At the end of a pocket magnifier's handle there has to be something for a finger to go through, and for a neck chain to hang from.

- Finger opening at least 18 mm across.
- It joins, for good, the end of a 2.9 mm nickel silver stem. The stem's end can be cut across to seat whatever section is chosen.
- It lies in the plane of the lenses and must be no thicker than the 4 mm handle.
- A snagged chain can pull with 50 N at the point furthest from the stem, and the part must keep its shape.
- It is worn and handled daily, so no sharp edges, and it should look like silver.
- 200 a year.

The 50 N tug sizes the wire. A hoop pulled at opposite points bends with 0.318 x force x mean radius. For a 24.5 mm ring in 2 mm wire that is 0.318 x 50 x 11.25 = 179 N mm, or 228 MPa. Hard-drawn stainless 304 yields at 450 MPa or more and keeps most of its temper when it is silver-soldered, which silver or nickel silver wire would not.

The opening is 20.5 mm, enough for the finger, and round wire has no edges to break. At 2 mm it is half the handle's thickness.

The wire is closed round a mandrel, which needs no tooling worth mentioning. The seam, about 0.1 mm wide, is placed at the stem. One heat then fills it and fixes the ring in its seat, and no second joint shows. The hoop bends most there, so the joint needs a pull test. Silver plating follows.

CAD program (CadQuery, mm):

```python
"""Ring. A hoop of wire; its seam lies on +X."""

import cadquery as cq

RING_D = 24.5
WIRE_D = 2
RING_SEAM = 0.5
RING_R = (RING_D - WIRE_D) / 2

ring = (
    cq.Workplane("XZ")
    .moveTo(RING_R, 0)
    .circle(WIRE_D / 2)
    .revolve(360 - RING_SEAM, (0, 0, 0), (0, 1, 0))
    .rotate((0, 0, 0), (0, 0, 1), RING_SEAM / 2)
)

result = ring
```
